Here is the moving half of a tail-rotor pivot. It turns 30° each way on a fixed spindle and carries the motor's plate. Distances run outward from the fixed arm's end, along the tilt axis.

- A spindle flange, 10 mm across, ends at 1 mm.
- Two bearings, 8 mm outside and 3 mm wide, start at 3 and 11 mm. The spacer between them is 5.2 mm across. Beyond 14 mm stands a screw head, 5 mm across and 2.1 mm high.
- The plate's tongue is 3.5 mm thick, horizontal and centred on the axis. It ends at 20 mm and takes a vertical M3 bolt at 28 mm. The motor's foot begins at 35 mm.
- The servo's link needs an M2 screw 12 mm from the axis, 20° above horizontal on the right as seen from the motor, on a face at 5 mm.

Loads are 7 N of lift at 47.5 mm, up to 0.52 N m of gyroscopic bending and 0.18 N m from the servo. Ten a year.

Bearing seat, fork and crank must stay true to one another, so I mill all three from one piece of 6061-T6.

The barrel is 12.5 mm in diameter with flats 11 mm apart, and runs from 1.5 to 34.5 mm. That clears the flange and the motor's foot by 0.5 mm each.

The seat is 8.02 mm, with room for retaining compound. The outer bearing stops on the seat's floor, and an M2 screw from the side shuts it in. That screw is 3 mm long, so its tip stays 0.65 mm off the spacer; a 4 mm one would jam the pivot. A 6.8 mm recess behind clears the screw head.

The fork's slot is 3.5 mm, the same as the tongue, so the 3.75 mm jaws clamp without bending. The bolt hole is 3.2 mm. Three millimetres of metal separate slot and recess.

The crank is 3.5 mm thick and tapers to a 6 mm end. Its load is small: 0.18 / 0.012 = 15 N. The seat and threads are masked from the anodising.

CAD program (FreeCAD, mm):

```python
"""Tilt grip. The barrel slides over the bearings on the spindle; the fork's solid jaws clamp the motor plate.
z = 0 is the barrel's inner end, 1.5 mm out from the fixed arm's end; z runs outward and y up."""

import math
import FreeCAD as App
import Part
from FreeCAD import Vector

PIVOT_D = 8
PIVOT_W = 3
PIVOT_SPAN = 5
PIVOT_SEAT_D = PIVOT_D + 0.02  # bored, with room for retaining compound
GRIP_D, GRIP_FLATS, GRIP_L = 12.5, 11, 33
GRIP_MOUTH, GRIP_RECESS_D, GRIP_RECESS = 1.5, 6.8, 3  # ahead of the bearings, and behind them for the spindle's screw
SEAT_END = GRIP_MOUTH + 2 * PIVOT_W + PIVOT_SPAN
KEEPER_Z = SEAT_END - PIVOT_W - 1.1  # a screw's tip shuts the rear bearing in against the seat's floor
FORK_Z, FORK_W, FORK_BOLT_Z, FORK_BOLT_D = 18.5, 3.5, 26.5, 3.2  # the plate's tongue is milled to the fork's width; the bolt takes 0.6 N m
GRIP_LEAD_IN = 0.5  # at the fork's and the seat's mouth
CRANK, CRANK_ANGLE, CRANK_T, CRANK_END_D = 12, 20, 3.5, 6  # pitch arm and servo horn are equally long


def polar(angle, along):
    a = math.radians(angle)
    return Vector(along * math.cos(a), along * math.sin(a), 0)


def grip_barrel():
    r, y = GRIP_D / 2, GRIP_FLATS / 2
    x = math.sqrt(r ** 2 - y ** 2)
    barrel = Part.Wire([
        Part.Arc(Vector(x, -y, 0), Vector(r, 0, 0), Vector(x, y, 0)).toShape(),
        Part.LineSegment(Vector(x, y, 0), Vector(-x, y, 0)).toShape(),
        Part.Arc(Vector(-x, y, 0), Vector(-r, 0, 0), Vector(-x, -y, 0)).toShape(),
        Part.LineSegment(Vector(-x, -y, 0), Vector(x, -y, 0)).toShape(),
    ])
    return Part.Face(barrel).extrude(Vector(0, 0, GRIP_L))


def pitch_arm():
    """The barrel with a tapered arm, tangent to the circle that touches the barrel's flats."""
    big, small = GRIP_FLATS / 2, CRANK_END_D / 2
    touch = math.degrees(math.acos((big - small) / CRANK))
    end = polar(CRANK_ANGLE, CRANK)
    p1 = polar(CRANK_ANGLE - touch, big)
    p2 = end + polar(CRANK_ANGLE - touch, small)
    p3 = end + polar(CRANK_ANGLE + touch, small)
    p4 = polar(CRANK_ANGLE + touch, big)
    arm = Part.Wire([
        Part.LineSegment(p1, p2).toShape(),
        Part.Arc(p2, end + polar(CRANK_ANGLE, small), p3).toShape(),
        Part.LineSegment(p3, p4).toShape(),
        Part.LineSegment(p4, p1).toShape(),
    ])
    arm = Part.Face(arm).extrude(Vector(0, 0, CRANK_T))
    return grip_barrel().fuse(arm).removeSplitter()


grip = pitch_arm()
grip = grip.cut(Part.makeCylinder(PIVOT_SEAT_D / 2, SEAT_END))  # seat of two MR84 bearings
grip = grip.cut(Part.makeCylinder(GRIP_RECESS_D / 2, SEAT_END + GRIP_RECESS))
grip = grip.cut(Part.makeCone(PIVOT_SEAT_D / 2 + GRIP_LEAD_IN, PIVOT_SEAT_D / 2, GRIP_LEAD_IN))
grip = grip.cut(Part.makeCylinder(2 / 2, GRIP_D, Vector(0, 0, KEEPER_Z), Vector(-1, 0, 0)))  # M2

grip = grip.cut(Part.makeBox(2 * GRIP_D, FORK_W, GRIP_L, Vector(-GRIP_D, -FORK_W / 2, FORK_Z)))
half = FORK_W / 2 + GRIP_LEAD_IN
lead_in = Part.makePolygon([
    Vector(-GRIP_D, -half, GRIP_L),
    Vector(-GRIP_D, 0, GRIP_L - half),
    Vector(-GRIP_D, half, GRIP_L),
    Vector(-GRIP_D, 0, GRIP_L + half),
    Vector(-GRIP_D, -half, GRIP_L),
])
grip = grip.cut(Part.Face(lead_in).extrude(Vector(2 * GRIP_D, 0, 0)))
grip = grip.cut(Part.makeCylinder(FORK_BOLT_D / 2, 2 * GRIP_D, Vector(0, -GRIP_D, FORK_BOLT_Z), Vector(0, 1, 0)))

grip = grip.cut(Part.makeCylinder(2 / 2, CRANK_T + 2, polar(CRANK_ANGLE, CRANK) - Vector(0, 0, 1)))  # M2

result = grip.removeSplitter()
Part.show(result)
```
